- Gives the type marking a place on a small servo for model aircraft.
- Sits on a level pad of the plastic case. The pad's flat is 6.4 × 7.9 mm, and its edges fall away with a radius of 0.15 mm.
- The servo is pushed into a tight wing bay, so nothing may catch at the edges. Height over the pad: 0.3 mm at most.
- Sees fingers, grease, dew and sun; no mechanical load.
- 30,000 a year, put on by hand once the case is screwed shut; only the lead's plug follows.

A label that reaches over the rounded edge of its pad starts to peel there. At 6.0 × 7.6 mm it stays on the flat, with 0.2 mm to spare at each end and 0.15 mm at each side, about what a hand can hit.

It is PET film, which stands grease and moisture where paper would soften. At 0.1 mm it lies flat and gives a passing edge little to catch. The corners are rounded R0.5, since a sharp corner lifts first.

Die cutting from self-adhesive film gives the outline in one stroke, and the labels come on a strip for the assembler.

The model, in build123d:

```python
"""Label."""

from build123d import *

CORNER_R = 0.5
LABEL_LENGTH, LABEL_WIDTH, LABEL_THICK = 6.0, 7.6, 0.1

with BuildPart() as label:
    with BuildSketch():
        RectangleRounded(LABEL_LENGTH, LABEL_WIDTH, CORNER_R)
    extrude(amount=LABEL_THICK)

result = label.part
```
